Two arms carry the castor axle of a pallet truck and let it swing up 2.1° and down 1.2°. Please design one that serves on either side.

The pivot's centre is the datum, 60 mm above the floor. There the arm holds a bonded rubber bush with a steel outer sleeve, 32 mm across and 20 mm long. The axle's beam is a 50 × 50 mm box section with 8 mm corners, and runs across the truck; its centre lies 180 mm forward of the pivot and 15 mm above it. The beam must not turn in the arm.

When one castor alone hits a bump, the axle twists and puts 2.3 kN on the pivot, up or down. A wall stands 242 mm forward of the pivot. Keep at least 30 mm above the floor. Both pivots must share one line. 600 a year, dry floors.

The arm is a lever between a round bush and a square beam, and both interfaces can be cut in one flat plate. I take 20 mm S355, as thick as the bush's sleeve is long, so the press fit uses its full length.

The beam passes through a window of 51 mm with 6 mm corners. Stock section may measure 50.5 mm and, with a 4 mm wall, have corners as small as 6.4 mm, so a window of 50.4 mm would be 0.1 mm too small for some of it. A weld all round on both faces keeps the beam from turning. Until it is welded, a 50 mm beam can turn 1.7° in the window, which is 5 mm at the pivot, so a jig must hold the beam, and a bar through both bores, in their places while the arms are welded. At least 9.5 mm of plate stands round the window. From there the arm tapers from 70 mm high to about 53 mm at the pivot, which leaves at least 8 mm round the bush.

Bending is greatest just behind the beam: 2.3 kN × 155 mm is 357 N·m, and 20 × 70² / 6 = 16,300 mm³ gives 22 MPa. The bores are reamed in line in the welded axle and chamfered 0.5 mm for pressing in the bushes.

The model, in build123d:

```python
"""Castor arm. From its pivot forward, round the beam."""

import math
from build123d import *

LINK = 20
CASTOR_TOP = 100
SWING_BEAM = (50, 50, 4)
SWING_BEAM_AT = (70, CASTOR_TOP - 25)
SWING_PIVOT = (250, 60)
SWING_BUSH = (32, 18, LINK + 4)


def outline(*corners):
    """A face through corners (u, v), or (u, v, radius) where they are rounded."""
    points = [Vector(c[:2]) for c in corners]
    if sum(a.cross(b).Z for a, b in zip(points, points[1:] + points[:1])) < 0:
        return outline(*reversed(corners))
    ends, edges = [], []
    for k, corner in enumerate(corners):
        here = points[k]
        back, ahead = (points[k - 1] - here).normalized(), (points[(k + 1) % len(points)] - here).normalized()
        radius, half = corner[2] if len(corner) > 2 else 0, math.radians(back.get_angle(ahead)) / 2
        ends.append((here + back * radius / math.tan(half), here + ahead * radius / math.tan(half)))
        if radius:
            edges.append(Edge.make_three_point_arc(ends[-1][0], here + (back + ahead).normalized() * (radius / math.sin(half) - radius), ends[-1][1]))
    edges += [Edge.make_line(a[1], b[0]) for a, b in zip(ends, ends[1:] + ends[:1])]
    face = Face(Wire.combine(edges)[0])
    return face if face.normal_at().Z > 0 else -face


def holes(d, *places):
    """Round holes in the sketch that is being drawn."""
    with Locations(*places):
        Circle(d / 2, mode=Mode.SUBTRACT)


def window(w, h, r, *places):
    with Locations(*places):
        RectangleRounded(w, h, r, mode=Mode.SUBTRACT)


def lead_in(piece, *diameters, size=0.5):
    """Chamfers both mouths of the bores of these diameters."""
    mouths = [e for e in piece.edges().filter_by(GeomType.CIRCLE) if e.is_closed and any(abs(2 * e.radius - d) < 0.01 for d in diameters)]
    chamfer(mouths, size)


deep, high, wall = SWING_BEAM
beam = tuple(Vector(SWING_BEAM_AT) - Vector(SWING_PIVOT))[:2]
(front, rear), (low, top) = [[middle + s * (size / 2 + 10) for s in (-1, 1)] for middle, size in zip(beam, (deep, high))]
with BuildPart() as arm:
    with BuildSketch(Plane.YZ):
        add(outline((front, low, 15), (rear, low), (25, -25, 24), (25, 25, 24), (rear, top, 15), (front, top, 15)))
        window(deep + 1, high + 1, 1.5 * wall, beam)  # stock may be 0.5 oversize, with corners of only 1.6 walls
        holes(SWING_BUSH[0], (0, 0))
    extrude(amount=LINK / 2, both=True)
    lead_in(arm, SWING_BUSH[0])

result = arm.part
```
